- Two of these close round a joint in a robot's elbow and pull two links together face to face.
- Datum: the plane where the links meet, and their common axis.
- Lips to grip: 91.4 mm across, one on each side. Each is straight for 2.8 mm from the plane, then slopes at 30° to the plane down to an 86 mm neck.
- The links' shoulders leave a groove 13 mm wide.
- A flat rubber ring is stretched over the closed pair and needs a round seat of 113 mm; nothing may stand out of it.
- Load: torque of 252 N m makes the links' teeth push apart with 10 kN.
- A fitter opens and closes it with a hand key, from outside.
- 30,000 a year.

A 30° wedge turns modest screw force into a large grip. With 5 kN in each of two screws, each flank presses with π x 5 / tan(30° + 8.5°) = 20 kN along the axis, at a friction of 0.15. The teeth push with 10.

The ring is turned from 7075-T6, which suits tapped threads and loaded flanks. It is 12 mm wide in the 13 mm groove. Its V bottoms 0.4 mm clear of the lips, so only the flanks touch. Facing the split leaves 2 mm between the halves, so they never meet before they grip.

One end has a clearance hole and a head pocket; the other is tapped for 11 mm. Two identical pieces therefore make a pair.

The screws are M5 x 20, 50.7 mm from the axis. Their heads reach a radius of 56.4 mm, just inside the seat's 56.5. An M6 head there would stand out by about 0.8 mm.

The part in FreeCAD (millimetres):

```python
"""Medium clamp half. Its origin is on the links' common axis, in the plane where they meet; z runs along the axis, and the half lies on the +y side."""

import FreeCAD as App
import Part
from FreeCAD import Vector
from math import copysign, radians, tan

BAND = 1.5
FLANK = 30
LIP = 2.8
CLAMP_GAP = 2
CLEARANCE = {3: 3.4, 4: 4.5, 5: 5.5, 6: 6.6, 8: 8.5}
COUNTERBORE = {3: 6, 4: 7.5, 5: 9, 6: 10.5}

r, half = 58, 6.5
lip, waist = 45.7, 43
clamp_screw, clamp_at, clamp_seat = (5, 20), 50.7, 8


def drill(x, d, start, end):
    """A hole along y, between two heights."""
    return Part.makeCylinder(d / 2, end - start, Vector(x, start, 0), Vector(0, 1, 0))


def notch_outline(x, y, width, reach=40):
    """A round-ended slot from a point radially outward."""
    way = copysign(1, x)
    low, high = Vector(x, y, -width / 2), Vector(x, y, width / 2)
    out = Vector(way * reach, 0, 0)
    return Part.Face(Part.Wire([
        Part.Arc(low, Vector(x - way * width / 2, y, 0), high).toShape(),
        Part.LineSegment(high, high + out).toShape(),
        Part.LineSegment(high + out, low + out).toShape(),
        Part.LineSegment(low + out, low).toShape(),
    ]))


def clamp_section():
    """The half section of the clamp, as (radius, z)."""
    wide, slope = half - 0.5, tan(radians(FLANK))
    inner, deep = waist + 0.5, lip + 0.4
    outer, chamfer = r - BAND, 0.3
    side = [(deep, LIP - 0.4 * slope), (inner, LIP + (lip - inner) * slope), (inner, wide),
            (outer - chamfer, wide), (outer, wide - chamfer)]
    points = [Vector(x, 0, -z) for x, z in side] + [Vector(x, 0, z) for x, z in side[::-1]]
    return Part.Face(Part.makePolygon(points + points[:1]))


def clamp_pockets():
    """For the head of one screw and the tip of the other: x, and the floor's y."""
    return [(clamp_at, clamp_seat), (-clamp_at, clamp_screw[1] - clamp_seat)]


piece = clamp_section().revolve(Vector(0, 0, 0), Vector(0, 0, 1), 180)
piece = piece.cut(Part.makeBox(2 * r, CLAMP_GAP, 4 * half, Vector(-r, -CLAMP_GAP / 2, -2 * half)))
d = clamp_screw[0]
piece = piece.cut(drill(clamp_at, CLEARANCE[d], 0, r))
piece = piece.cut(drill(-clamp_at, d, 0, r))
for x, floor in clamp_pockets():
    piece = piece.cut(notch_outline(x, floor, COUNTERBORE[d]).extrude(Vector(0, r, 0)))

result = piece.removeSplitter()
Part.show(result)
```
